An 8.4 kg drone lands on two runners, each carried by two spring legs. Design the straight runner. Datum: the front leg's screw; distances run aft along the runner.

- M4 screws cross it horizontally at 0 and 450 mm, each in a sleeve of 6 mm outside diameter that takes the clamping force.
- The screws stand 1.8 degrees off square to the runner, because the rear legs are wider apart.
- Saddles on both sides fit a round of 14 mm.
- Support the aircraft from at least 20 mm ahead of the front screw to at least 200 mm behind the rear one.
- Upturned tips plug into both ends with spigots 12.7 mm across and 16 mm long. A horizontal 3 mm pin holds each, 8 mm from the end.
- Worst load: 150 N upward at the rear end, when the heel touches first.
- Grass, gravel and hard ground; 24 a year.

The heel load decides this part. I let the runner reach 209 mm behind the rear screw, so 150 N makes 31 N m there. A drawn 7075 tube of 14 mm with a 0.5 mm wall has a section modulus of about 65 mm³ at the cross hole, which gives 480 MPa against a yield of 503. That is almost no margin, so the heel landing must be tested. The tube weighs about 40 g; a solid bar of the same size would weigh seven times as much.

The 13 mm bore takes the tips' spigots with 0.15 mm of glue all round, and 3.1 mm holes take their pins.

The two cross holes are 6.6 mm. Over the tube's 14 mm width, a sleeve leaning 1.8 degrees shifts by 0.44 mm, so 0.6 mm of play lets it through. The holes lie at mid height, where bending stresses them least. The tube is sawn to 682 mm, drilled in a jig and anodised.

The part in build123d (millimetres):

```python
"""Skid."""

import math
from bisect import bisect
from build123d import *

PIN_HOLE = 3.1
HULL = [(-900, 80, 168, 225, 198, 2, 2.4), (-800, 80, 166, 235, 199, 2.1, 3.8), (-740, 81, 164, 249, 201, 2.2, 4.6), (-660, 81, 162, 267, 206, 2.15, 4.6),
        (-540, 80, 162, 297, 222, 2.1, 4.2), (-400, 80, 162, 323, 248, 2.3, 4), (-250, 80, 164, 335, 274, 2.5, 4.2), (-100, 80, 183, 341, 290, 2.7, 4.2),
        (50, 79, 208, 342, 294, 2.5, 3.8), (200, 63, 240, 338, 297, 2.3, 3), (310, 43, 268, 332, 302, 2.2, 2.4), (378, 36, 280, 329, 305, 2, 2)]
NOSE_Y = HULL[0][0]
TAIL_Y = HULL[-1][0]
NOSE_ROUND = 150
TAIL_ROUND = 70
FRONT_BOW, REAR_BOW = (-520, 0, 34, 200, 35, 18, 12), (-98, 9, 62, 214, 48, 28, 16)
SKID_D, SKID_WALL, SKID_AHEAD, SKID_BEHIND = 14, 0.5, 23, 209  # the straight tube, past the two bows
TIP_PIN_AT = 8
BUSH_D = 6
SADDLE_T = 2.5
SKID_Z = SKID_D / 2


def sin(angle):
    return math.sin(math.radians(angle))


def cos(angle):
    return math.cos(math.radians(angle))


def outward(x, y=0, z=0):
    """A place whose z axis points along +x, with its y axis up."""
    return Location(Plane((x, y, z), (0, 1, 0), (1, 0, 0)))


def aftward(x, y, z):
    """A place whose z axis points aft."""
    return Location((x, y, z), (-90, 0, 0))


def hull_row(y, inset=0):
    """Half width, belly, back, chine and fullness at y, on curves through HULL that never overshoot, closed round at nose and tail."""
    rates = [[(v - u) / (b[0] - a[0]) for u, v in zip(a, b)] for a, b in zip(HULL, HULL[1:])]
    slopes = [rates[0], *([2 * p * q / (p + q) if p * q > 0 else 0 for p, q in zip(a, b)] for a, b in zip(rates, rates[1:])), rates[-1]]
    k = min(max(bisect([row[0] for row in HULL], y) - 1, 0), len(HULL) - 2)
    h = HULL[k + 1][0] - HULL[k][0]
    t = (y - HULL[k][0]) / h
    _, half, belly, back, chine, *full = [(1 + 2 * t) * (1 - t) ** 2 * a + t * (1 - t) ** 2 * h * p + t * t * (3 - 2 * t) * b + t * t * (t - 1) * h * q
                                          for a, b, p, q in zip(HULL[k], HULL[k + 1], slopes[k], slopes[k + 1])]
    past = max((NOSE_Y + NOSE_ROUND - y) / (NOSE_ROUND - 2.5 * inset), (y - TAIL_Y + TAIL_ROUND) / (TAIL_ROUND - 2.5 * inset), 0)
    closing = math.sqrt(1 - past * past)
    return (half - inset) * closing, chine + (belly + inset - chine) * closing, chine + (back - inset - chine) * closing, chine, *full


def bow_place(bow):
    return Location((0, bow[0], hull_row(bow[0])[1] - 0.5), (bow[1], 0, 0))


def plain_tube(diameter, wall, length):
    with BuildPart() as part:
        with BuildSketch():
            Circle(diameter / 2)
            Circle(diameter / 2 - wall, mode=Mode.SUBTRACT)
        extrude(amount=length)
    return part.part


def bow_drop(bow):
    """From the bow's top down to the skid's axis, along its rake."""
    return (bow_place(bow).position.Z - SKID_Z) / cos(bow[1])


def bow_foot(bow, side=1):
    """Where the skid's axis passes the bow."""
    return Vector(side * (bow[3] + SADDLE_T + SKID_D / 2), bow[0] + bow_drop(bow) * sin(bow[1]), SKID_Z)


SKID_RUN = bow_foot(REAR_BOW) - bow_foot(FRONT_BOW)
SKID_HOLE = BUSH_D + 0.6


def skid_mouths():
    """From the front bow's screw: places at the tube's two ends, whose y axes look out of it."""
    return [Location((0, -SKID_AHEAD, 0), (0, 0, 180)), Pos(0, round(SKID_RUN.length) + SKID_BEHIND, 0)]


nose, heel = (mouth.position.Y for mouth in skid_mouths())
with BuildPart() as part:
    with Locations(aftward(0, nose, 0)):
        add(plain_tube(SKID_D, SKID_WALL, heel - nose))
    with Locations(outward(0, 0, 0), outward(0, SKID_RUN.length, 0)):
        Cylinder(SKID_HOLE / 2, 2 * SKID_D, mode=Mode.SUBTRACT)
    with Locations(*[mouth * outward(0, -TIP_PIN_AT) for mouth in skid_mouths()]):
        Cylinder(PIN_HOLE / 2, 2 * SKID_D, mode=Mode.SUBTRACT)

result = part.part
```
